Please design the hub that carries the spindle of a dish turntable: 0.4 kg turning at up to 150 rpm, with liquid likely above it.

Use the spindle axis and the hub's underside, z = 0. Two 608 bearings (8 × 22 × 7 mm) sit at z = 3 to 10 and 18 to 25, with spacers between. The spindle's 12 mm neck passes upward from z = 25. A V-ring on it seals against the hub's top face at z = 28.

The hub hangs under a flat roof at z = 6 and rises through a 32 mm deck bore, which must be sealed between z = 19 and 23. M4 screws pass at x = ±28, y = ±12. Below hangs a motor on four M3 threaded pillars on a 31 mm square. A light sensor is screwed to the underside by two M3 screws at x = ±7, y = 23.5.

Stay within 45 mm of the axis. We build 150 a year.

Spindle run-out depends on both bearings sharing one line, so both sit in a single 22 mm bore, turned from below in one clamping to H7. Aluminium 6061 is light and machines quickly.

The bore ends at a shoulder at z = 25. The shoulder is relieved to 19 mm, so it touches only the outer ring. A circlip groove below z = 3 closes the stack. Above, a 13 mm hole leaves 0.5 mm round the neck, and the top face stays flat for the V-ring.

The 31.9 mm body fits the deck bore. A groove 29.6 mm across, from z = 20 to 22, takes a 1.5 mm O-ring, which the 1.2 mm gap squeezes by a fifth. It leaves 3.8 mm of wall outside the bearings.

A 76 mm flange, 6 mm thick, reaches the M4 screws. The motor's screws enter from its top, where the roof lies flat, so their heads are sunk 3.2 mm. The sensor's holes are threaded through the flange.

The part in FreeCAD (millimetres):

```python
"""Bearing hub."""

import FreeCAD as App
import Part
from FreeCAD import Vector

CLEAR = {2: 2.4, 3: 3.4, 4: 4.5, 5: 5.5, 10: 10.5}
SINK = {3: 6.5, 4: 8, 5: 10}
HUB_D = 32
HUB_FLANGE = (76, 6)
HUB_H = 28
HUB_SCREWS = (56, 24)
HUB_GROOVE = (29.6, 20, 22)
BEARING_608 = (8, 12.5, 22, 7)
BEARING_Z = (3, 18)
TABLE_SENSOR_Y = 23.5
TABLE_MOTOR = (42.3, 28, 31, 5, 13)
SENSOR_PITCH = 14


def grid(dx, dy, z=0):
    return [(i * dx / 2, j * dy / 2, z) for i in (-1, 1) for j in (-1, 1)]


def drill(shape, spots, d, depth):
    return shape.cut([Part.makeCylinder(d / 2, depth, Vector(x, y, z - depth)) for x, y, z in spots])


def counterbore(shape, spots, m, depth, sink):
    shape = drill(shape, spots, CLEAR[m], depth)
    return drill(shape, spots, SINK[m], sink)


def turned(*corners):
    points = [Vector(x, 0, z) for x, z in corners]
    face = Part.Face(Part.makePolygon(points + points[:1]))
    return face.revolve(Vector(0, 0, 0), Vector(0, 0, 1), 360)


(flange, t), r, bore, seat_z = HUB_FLANGE, HUB_D / 2 - 0.05, BEARING_608[2] / 2, BEARING_Z[1] + BEARING_608[3]
hub = turned((bore + 0.5, 0), (flange / 2, 0), (flange / 2, t), (r, t), (r, HUB_H - 0.5), (r - 0.5, HUB_H), (6.5, HUB_H), (6.5, seat_z + 1), (9.5, seat_z + 1), (9.5, seat_z), (bore, seat_z),
             (bore, BEARING_Z[0]), (bore + 0.5, BEARING_Z[0]), (bore + 0.5, BEARING_Z[0] - 1.1), (bore, BEARING_Z[0] - 1.1), (bore, 0.5))  # groove for a DIN 472 circlip
hub = counterbore(hub, grid(TABLE_MOTOR[2], TABLE_MOTOR[2], t), 3, t, 3.2)
groove_r, low, high = HUB_GROOVE[0] / 2, HUB_GROOVE[1], HUB_GROOVE[2]
hub = hub.cut(turned((groove_r, low), (HUB_D, low), (HUB_D, high), (groove_r, high)))
hub = drill(hub, grid(*HUB_SCREWS, t), CLEAR[4], t)
hub = drill(hub, [(s * SENSOR_PITCH / 2, TABLE_SENSOR_Y, t) for s in (-1, 1)], 3, t)

result = hub
Part.show(result)
```
